An oil motor receives its pressure hose through this fitting. Datum: the face of the motor's end plate, z = 0, positive outwards.

- Motor port: SAE J1926-1 size 8, 3/4-16 UNF, thread 17.5 mm deep, with a 15° seat for an O-ring 16.4 × 2.2.
- Hose end: male 1/2-14 NPT.
- A neighbouring fitting, 31.75 mm across its flats, stands 37 mm away, centre to centre.
- Oil: 50 L/min, 138 bar continuous, 152 bar briefly.
- Outdoors, in fertiliser spray.
- The lathe leaves pipe-thread crests 0.1 mm low; sealant is allowed.
- 4,000 a year.

Everything here is round except the spanner flats, so it is turned from hexagon bar in free-cutting steel and zinc plated against the spray.

The 28.58 mm hexagon leaves 3.7 mm of wall outside the pipe thread, which 152 bar loads to about 43 MPa. Its corners pass the neighbour's by about 2 mm. A length of 28 mm holds the 15 mm pipe thread and its 18.5 mm bore, with 9.5 mm of thicker wall left above the stud.

The stud reaches 11.1 mm into the port. Under the hexagon, a 16.4 mm neck, 3 mm long, carries the O-ring in its seat. With a 12 mm oil bore the neck's wall is 2.2 mm, and the hoop stress there is about 15.2 × 6 / 2.2 = 41 MPa. Oil passes the bore at 7.4 m/s.

The part in CadQuery (millimetres):

```python
"""Pressure adapter."""

import math

import cadquery as cq

UNF_3_4 = (19.05, 1.588, 17.5)
NPT_1_2 = (21.1, 1.814, 18.68)
PIPE_TAPER = 1 / 16
STUD_NECK = 3
PRESSURE = dict(stud=UNF_3_4, reach=11.1, neck=16.4, hexagon=28.58, length=28, pipe=NPT_1_2)  # SAE J1926 -8
OIL_D, PIPE_TAP, PIPE_DRILL = 12, 15, 18.5


def solid(*corners):
    """A round body from its half section in (radius, z), filled to the axis."""
    return (
        cq.Workplane("XZ")
        .polyline([(0, corners[0][1]), *corners, (0, corners[-1][1])])
        .close()
        .revolve(360, (0, 0, 0), (0, 1, 0))
    )


def pipe_cone(d, *heights, mouth=0):
    """A pipe thread's taper in (radius, z), at these heights over the mouth, where it is d across."""
    return [((d + h * PIPE_TAPER) / 2, mouth + h) for h in heights]


def hexagon(flats, height):
    """A hexagon on z = 0 with its corners chamfered."""
    r, c = flats / 2, flats / 14
    return (
        cq.Workplane("XY")
        .polygon(6, flats / math.cos(math.pi / 6))
        .extrude(height)
        .intersect(solid((r - 0.3, 0), (r * 1.2, c), (r * 1.2, height - c), (r - 0.3, height)))
    )


def pipe_core(port):
    """The countersink and taper bore that the pipe thread is cut in."""
    major, _, minor = port["pipe"]
    return [(major / 2 + 0.2, port["length"]), *pipe_cone(minor, -1.7, -PIPE_DRILL, mouth=port["length"])]


port = PRESSURE

r, neck, tip = port["stud"][0] / 2, port["neck"] / 2, -port["reach"]

result = (
    hexagon(port["hexagon"], port["length"])
    .union(solid((r - 1.2, tip), (r, tip + 1.2), (r, -STUD_NECK), (neck, -STUD_NECK), (neck, 0)))
    .cut(solid(*pipe_core(port)))
    .cut(solid(*pipe_cone(port["pipe"][0], 0, -PIPE_TAP, mouth=port["length"])))
    .faces(">Z")
    .workplane(origin=(0, 0, 0))
    .hole(OIL_D)
)
```
